The back wall of our RF matching box is taken off for work on the fan. Please design it for 400 boxes a year.

Seen from the front, the datum is the case's lower left corner, x right, z up. The case is 320 x 200 mm; the right wall takes the last 1.9 mm of the width.

M3 threads wait behind the wall at x 35 to 285, every 50, on z 11.5 and 192.5, and at x 7.5 on z 26/76/126/176. Three M3 screws also come through the right wall at z 76/126/176, 11.5 mm in from the case's rear face. In that corner another plate rises to z 58.5. The top cover's flanges hang down to z 185, and the left wall's flange reaches x 15.

A sprung 4 mm interlock plunger presses on the inside at (21,46). About 25 m³/h of warm air leaves here, while 13.56 MHz must stay in.

This wall has to pass air, hold RF and close an interlock. It is 1.9 mm 5052-H32 aluminium, laser cut and bent once, and left bare so that its seams conduct.

Air leaves by 384 holes of 4 mm, together 4,825 mm². At 25 m³/h that is 0.0069/0.0048 = 1.4 m/s, which costs the fan little pressure. Each hole is tiny against the 22 m wavelength. The rows are staggered, which leaves 4.5 mm of metal between neighbouring holes. The field ends 3 mm below the top cover's flange and 0.5 mm from the left wall's, so no hole is blocked there. Its lowest row is at z 90, so the plunger meets plain sheet.

The right edge carries a 19 mm flange for three clinched nuts, with 7.5 mm beyond their line. It runs from z 60 to 184.5, which clears the plate below by 1.5 mm and the cover's flange by 0.5 mm. The other edges stay flat, as their threads are in the neighbours.

The part in CadQuery (millimetres):

```python
"""Rear panel, drawn flat: x is the case's x, y is its height z, and z runs from the outer face into the case."""

import math

import cadquery as cq

L, H = 320, 200
T = 1.9  # all aluminium sheet, and its inside bend radius
WIDE_FLANGE = 19
EDGE, WIDE_EDGE = 7.5, 11.5  # screw lines from the case's edges
RELIEF = 2
CORNER = 2
REAR_RETURN = (60, 184.5)
ROW_X, COLUMN_Z = range(35, 286, 50), range(26, 177, 50)
VENT, VENT_PITCH, VENT_ROW = 4, 12, 6
REAR_VENTS = (17.5, 90, 24, 16, 1)
CLEAR = {2.5: 2.9, 3: 3.4, 4: 4.5, 5: 5.5, 6: 6.6}
CLINCH = {3: (4.2, 6.3, 1.5), 6: (8.7, 11, 4)}  # self-clinching nuts: shank, body, height


def fold(start, end, height):
    """A flange on the right edge, from start to end along Y, and the cutter for its reliefs."""
    foot, length = 2 * T + 1, end - start
    relief = cq.Workplane("XY", origin=(L - T - foot, start - RELIEF, 0)).box(
        foot, length + 2 * RELIEF, T, centered=False
    )
    s = math.sqrt(0.5)
    flange = (
        cq.Workplane("XZ", origin=(L - T, end, 0))
        .moveTo(-foot, 0)
        .lineTo(-2 * T, 0)
        .threePointArc((-2 * T * (1 - s), 2 * T * (1 - s)), (0, 2 * T))
        .lineTo(0, height)
        .lineTo(-T, height)
        .lineTo(-T, 2 * T)
        .threePointArc((-2 * T + T * s, 2 * T - T * s), (-2 * T, T))
        .lineTo(-foot, T)
        .close()
        .extrude(length)
    )
    return flange, relief


def staggered(x, y, columns, rows, shifted=0, pitch=VENT_PITCH):
    return [(x + pitch * (i + (j % 2 == shifted) / 2), y + j * VENT_ROW) for j in range(rows) for i in range(columns)]


flange, relief = fold(*REAR_RETURN, WIDE_FLANGE)
part = (
    cq.Workplane("XY")
    .box(L - T, H, T, centered=False)
    .edges("|Z and >Y")
    .fillet(CORNER)
    .cut(relief)
    .union(flange)
)

# screws into the top cover, base and fan panel
screws = [(x, y) for x in ROW_X for y in (WIDE_EDGE, H - EDGE)] + [(EDGE, z) for z in COLUMN_Z]
part = part.cut(cq.Workplane("XY").pushPoints(screws).circle(CLEAR[3] / 2).extrude(T))

# clinch nuts for the end panel
nuts = [(z, WIDE_EDGE) for z in COLUMN_Z[1:]]
part = part.cut(
    cq.Workplane("YZ", origin=(L - 2 * T, 0, 0)).pushPoints(nuts).circle(CLINCH[3][0] / 2).extrude(2 * T)
)

vents = cq.Workplane("XY").pushPoints(staggered(*REAR_VENTS)).circle(VENT / 2).extrude(T)

result = part.cut(vents)
```
